Insulation is needed between a mains circuit board and the earthed steel case round it, at up to 390 V. Soldered leads end 2.6 mm above the case floor, and screw heads under the board 1.6 mm, which is too close to rely on air.

Coordinates in mm: x right of centre, y behind the face, z above the underside. Case floor: top at z 1. Walls: inner faces at x ±40.25. The board covers x ±38 from y 27 on, with its underside at z 5. Supports 4.2 in diameter pass through at (±32, 33), (−12.5, 111), (32, 140) and (−32, 196.5). The handle's tail lies on the floor up to y 25.5. A fan begins at y 230.5. The cover's flanges come down inside both walls to z 30. Inside the right wall lies a latch that reaches back to y 76 and moves inward. On the left wall a steel lip begins at y 218.5. Air inside may pass 60 °C. The part drops in from above before the board; 100,000 a year.

A film fits where a moulded tray would take height. I use flame-retardant polycarbonate, 0.4 mm thick, die-cut flat and folded hot into a channel. A steel-rule die is cheap, and the film stands the heat.

The floor runs from y 26, just behind the handle's tail, to y 229, just ahead of the fan. The walls rise to z 29.5 and stop below the cover's flanges, so the cover cannot crush them.

Two edges are cut back to x ±38.25. On the right this goes to y 82, to keep the film out of the latch's way. On the left it starts at y 217.5, for the steel lip. The case is bare in those two places and behind y 229, so there the board has to keep its distance in air.

Five holes of 4.6 mm drop over the supports with 0.2 mm of play all round. They locate the film, and the board above traps it, so it needs no glue.

The model, in CadQuery:

```python
"""Liner."""

import cadquery as cq

WIDTH, HEIGHT, LENGTH = 82.5, 40.1, 259.5
T = 1
BEND_R = 1
SIDE = WIDTH / 2
REAR_LIP = 218.5
LATCH_END = 76
FAN_L = 28
FAN_BACK = LENGTH - T
FAN_FRONT = FAN_BACK - FAN_L
NOTCH_Y = FAN_FRONT - 0.5
BOARD_FRONT = 27
MOUNTS, STANDOFF_D = [(-32, 33), (32, 33), (-12.5, 111), (32, 140), (-32, 196.5), (32, 248)], 4.2
LINER_T, LINER_TOP = 0.4, 29.5


def block(xs, ys, zs):
    size = [b - a for a, b in (xs, ys, zs)]
    return cq.Workplane("XY", origin=(xs[0], ys[0], zs[0])).box(*size, centered=False)


wall, floor, back = SIDE - T - LINER_T / 2 - 0.1, T + LINER_T / 2, NOTCH_Y - 1


def trough(offset, r):
    """Block with rounded lower edges, its sides and bottom offset from the sheet's middle line."""
    x = wall + offset
    return (
        block((-x, x), (BOARD_FRONT - 1, back), (floor - offset, LINER_TOP))
        .edges("|Y and <Z")
        .fillet(r)
    )


liner = (
    trough(LINER_T / 2, BEND_R + LINER_T)
    .cut(trough(-LINER_T / 2, BEND_R))
    .cut(block((SIDE - 3, SIDE), (0, LATCH_END + 6), (0, HEIGHT)))  # clears the latch
    .cut(block((-SIDE, 3 - SIDE), (REAR_LIP - 1, LENGTH), (0, HEIGHT)))  # clears the rear panel's lip
    .cut(cq.Workplane("XY").pushPoints(MOUNTS[:-1]).circle(STANDOFF_D / 2 + 0.2).extrude(2))
)

result = liner
```
